Attendants refill a cup dispenser by lifting out a whole clear tube with its cups. The tube is open below, so they need a hand tool that holds the cups in.

- Tube: 100 mm outside, 96 inside, 0.3 kg. Two straight slits, 3 mm high, cut off everything beyond 42.3 mm either side of its axis.
- Cups: up to 37 of 9 g. The lowest rim lies just above the slits; it is 90 mm across, and the cup's wall under it 84 mm.
- The tool goes in level, from the front. On either side stands another tube, its axis 83.7 mm sideways and 60.8 mm further back.
- Between refills it hangs on an M4 stud.

It touches what touches cups, and gets washed. One goes with each dispenser, 200 a year.

Tube and cups weigh 0.63 kg, about 6.2 N. A flat two-tined fork does the job: 2 mm of 304, laser-cut, tumbled so that it doesn't cut hands or paper, and passivated. At 2 mm it slides in a 3 mm slit.

The tines' inner edges are 42.6 mm from the middle. They clear the cup's wall by 0.6 mm and reach 2.4 mm under the rim. Over the last 8 mm they open by 3 mm each, as a lead-in. Each tine is 9.4 mm wide. With 3.1 N at 50 mm from the bow, it sees 155 / 6.3 = 25 MPa.

The slits' floors are 42.3 mm out. With its inner edges there too, the fork would have no play on the tube and could jam, so it has 0.3 mm on either side.

The grip is a 28 mm tongue with a 4.5 mm hole for the stud.

The next tubes limit the stroke. With the tips 20 mm behind the tube's axis, the fork carries the rim on both sides and clears its neighbours by about 2.5 mm. About 3 mm further on its tips would enter their slits, which are at the same height, and lift them too. No attendant can judge that by eye, so the tines are 70 mm long: the bow stops against the tube with the tips in the right place. With 85 mm tines it would meet the tube only 15 mm further on.

The model, in CadQuery:

```python
"""Loading fork. The tubes' catch: pushed into a tube's slits it carries the stack by its lowest rim, so that tube and cups are lifted out, filled and set back as one.
The origin is the middle of the stud's hole, not the tube's axis; the tines point to -y."""

import cadquery as cq

CUP_TUBE = (100, 2, 428)
SLIT_Y = 42.3
CLEAR = {2.5: 2.9, 3: 3.4, 4: 4.5, 5: 5.5, 6: 6.6, 8: 9}

r = CUP_TUBE[0] / 2
inner = SLIT_Y + 0.3  # the tines' inner edges, with play on the slits' floors
bow, tip = -50, -120  # the bow stops against the tube when the tips are 20 behind its axis

# the right half's corners: (x, y), or (x, y, radius) where the corner is round
half = [
    (14, 12, 10),
    (14, bow + 14, 10),
    (r + 2, bow + 14, 14),
    (r + 2, tip, 2),
    (inner + 3, tip, 2),
    (inner, tip + 8),
    (inner, bow, 6),
]

fork = (
    cq.Workplane("XY")
    .polyline([(0, 12)] + [p[:2] for p in half] + [(0, bow)])
    .close()
    .extrude(2)
)
for p in half:
    if len(p) > 2:
        corner = cq.selectors.NearestToPointSelector((p[0], p[1], 1))
        fork = fork.edges("|Z").edges(corner).fillet(p[2])

result = (
    fork.mirror("YZ", union=True)
    .faces(">Z")
    .workplane(origin=(0, 0, 0))
    .hole(CLEAR[4])
)
```
